- The main plate of a small quadcopter that stands on a spring leg.
- Datum: the leg's axis; y points to the rear.
- Leg: two upright plates, 4 mm thick, mid-planes at x = ±20.5, each with a tab 16 mm wide and 3 mm high. Screws M2.5 at (±20.5, ±27) pull down with 360 N each at take-off.
- Motors: under the plate, 80 mm out on the diagonals, four M2 holes on a 9 mm circle.
- Posts: M2.5, 55 mm out on the diagonals, each pressing down with 160 N in a landing.
- Flight electronics: M3 on a 30.5 mm square on top, screwed from below.
- Directly beneath lies a soft battery, 27 x 60 mm.
- A second battery, 45 x 24 mm, sits on top at the rear from y = 35 to 59, held by a 12 mm strap.
- Five a year. Keep it light.

Everything bolts to one flat plane, so this is sheet: 3 mm 7075, drilled, countersunk and routed, then anodised. Five a year need no tool.

The posts set the arms' shape. Beside a corner screw's hole, 21 mm inboard of a post, 15 mm of width is left, and 160 N bends it to about 150 MPa, against the alloy's 500. The arms are 9 mm wide and flare by 15° a side from 45 mm inward. Outboard of the posts they carry only a motor, so a 14 x 4.4 mm slot lightens each. They end in 19 mm pads with a vent over the motor's centre.

The body is 53 x 62 mm with a 27 mm hole and two windows. The leg's tabs enter slots of 4.3 x 16.3 mm with relieved corners, because a router leaves a radius. The electronics' screws are countersunk from below, flush over the battery.

At the rear a shelf 24 mm wide runs to 58.5 mm under the second battery. A slot at its root passes the strap.

The model, in CadQuery:

```python
"""Frame. Lies underside up, as it is routed: its top is z = 0, and the rear is toward -y."""

import math
import cadquery as cq

SIDES = (-1, 1)
CLEAR = {2: 2.2, 2.5: 2.7, 3: 3.2}  # ISO 273, fine series
SUNK_HEAD = {2: (4.5, 1.3), 3: (6.7, 2)}  # ISO 10642: head diameter, key
ROUTED_R = 1.1  # inside corners and reliefs left by a 2 mm router bit
SLOT_PLAY = 0.3  # a sheet's thickness in a routed slot
LEG_GAP = 37
PLATE_T = 4
PLATE_X = (LEG_GAP + PLATE_T) / 2
PLATE_TAB_W = 16
CORNER_SCREW_Y = 27
CORNER_M = 2.5
FRAME_T = 3
FRAME_W, FRAME_L, FRAME_BLEND, FRAME_HOLE_D = 53, 62, 4, 27
FRAME_WINDOW_W, FRAME_WINDOW_L, FRAME_WINDOW_Y = 21, 11, 22
ARM_TURNS = (225, 315, 45, 135)  # the four diagonals
ARM_W, MOTOR_R, MOTOR_PAD_D, MOTOR_VENT_D, POST_R = 9, 80, 19, 4, 55
ROOT_R, ROOT_L, ROOT_FLARE = 45, 20, 15  # each arm widens from here inward, inboard of the payload's posts
ARM_SLOT_R, ARM_SLOT_L, ARM_SLOT_W = 66, 14, 4.4  # lightens each arm outboard of its post
STACK_PITCH = 30.5  # standard flight stack pattern
STRAP_SLOT_W, STRAP_SLOT_L = 2.4, 14
SHELF_W, SHELF_FROM, SHELF_TO, SHELF_WINDOW = 24, 35, 58.5, (16, 14)  # at the rear, where the drive battery is changed in the open
MOTOR_PCD = 9
DRIVE_BATTERY = (45, 24, 21)
STRAP_T = 1
DRIVE_BATTERY_Y = SHELF_FROM + DRIVE_BATTERY[1] / 2
POST_M = 2.5


def polar(r, angle, side=0):
    """The point r along a line at that angle, and side to the left of it."""
    a = math.radians(angle)
    return (r * math.cos(a) - side * math.sin(a), r * math.sin(a) + side * math.cos(a))


def corners(w, l):
    return [(sx * w / 2, sy * l / 2) for sx in SIDES for sy in SIDES]


MOTOR_HOLES = [polar(MOTOR_PCD / 2, 90 * k) for k in range(4)]
POST_HOLES = [polar(POST_R, a) for a in ARM_TURNS]
CORNER_HOLES = corners(2 * PLATE_X, 2 * CORNER_SCREW_Y)
STACK_HOLES = corners(STACK_PITCH, STACK_PITCH)

slot_w, slot_l = PLATE_T + SLOT_PLAY, PLATE_TAB_W + SLOT_PLAY
root_w = ARM_W + 2 * ROOT_L * math.tan(math.radians(ROOT_FLARE))

frame = cq.Workplane("XY").rect(FRAME_W, FRAME_L).extrude(FRAME_T)
frame = frame.union(cq.Workplane("XY").center(0, -SHELF_TO / 2).rect(SHELF_W, SHELF_TO).extrude(FRAME_T))
for a in ARM_TURNS:
    arm = [
        polar(MOTOR_R, a, ARM_W / 2),
        polar(ROOT_R, a, ARM_W / 2),
        polar(ROOT_R - ROOT_L, a, root_w / 2),
        polar(ROOT_R - ROOT_L, a, -root_w / 2),
        polar(ROOT_R, a, -ARM_W / 2),
        polar(MOTOR_R, a, -ARM_W / 2),
    ]
    frame = frame.union(cq.Workplane("XY").polyline(arm).close().extrude(FRAME_T))
frame = frame.union(
    cq.Workplane("XY").polarArray(MOTOR_R, ARM_TURNS[0], 360, 4).circle(MOTOR_PAD_D / 2).extrude(FRAME_T)
)
frame = (
    frame.edges("|Z")
    .filter(lambda e: math.hypot(e.Center().x, e.Center().y) < MOTOR_R)
    .fillet(FRAME_BLEND)
)

shelf_window = (
    cq.Workplane("XY")
    .center(0, -DRIVE_BATTERY_Y)
    .rect(*SHELF_WINDOW)
    .extrude(FRAME_T)
    .edges("|Z")
    .fillet(FRAME_BLEND)
)
relief_holes = [(sx * PLATE_X + x, y) for sx in SIDES for x, y in corners(slot_w, slot_l - 2 * ROUTED_R)]
frame = (
    frame.cut(shelf_window)
    .copyWorkplane(cq.Workplane("XY"))
    .polarArray(ARM_SLOT_R, ARM_TURNS[0], 360, 4)
    .slot2D(ARM_SLOT_L, ARM_SLOT_W)
    .cutBlind(FRAME_T)
    .pushPoints([(0, 0)])
    .circle(FRAME_HOLE_D / 2)
    .cutBlind(FRAME_T)
    .pushPoints([(0, -FRAME_WINDOW_Y), (0, FRAME_WINDOW_Y)])
    .slot2D(FRAME_WINDOW_W, FRAME_WINDOW_L)
    .cutBlind(FRAME_T)
    .pushPoints([(0, STRAP_T / 2 - SHELF_FROM)])
    .slot2D(STRAP_SLOT_L + STRAP_SLOT_W, STRAP_SLOT_W)
    .cutBlind(FRAME_T)
    .pushPoints([(-PLATE_X, 0), (PLATE_X, 0)])
    .rect(slot_w, slot_l)
    .cutBlind(FRAME_T)
    .pushPoints(relief_holes)
    .circle(ROUTED_R)
    .cutBlind(FRAME_T)
    .pushPoints([polar(MOTOR_R, a) for a in ARM_TURNS])
    .circle(MOTOR_VENT_D / 2)
    .cutBlind(FRAME_T)
    .pushPoints([polar(MOTOR_R + x, a, y) for a in ARM_TURNS for x, y in MOTOR_HOLES])
    .circle(CLEAR[2] / 2)
    .cutBlind(FRAME_T)
)
for holes, m in ((CORNER_HOLES, CORNER_M), (POST_HOLES, POST_M)):
    frame = frame.pushPoints(holes).circle(CLEAR[m] / 2).cutBlind(FRAME_T)
frame = (
    frame.copyWorkplane(cq.Workplane("XY", origin=(0, 0, FRAME_T)))
    .pushPoints(STACK_HOLES)
    .cskHole(CLEAR[3], SUNK_HEAD[3][0], 90)  # flush over the battery
)

result = frame
```
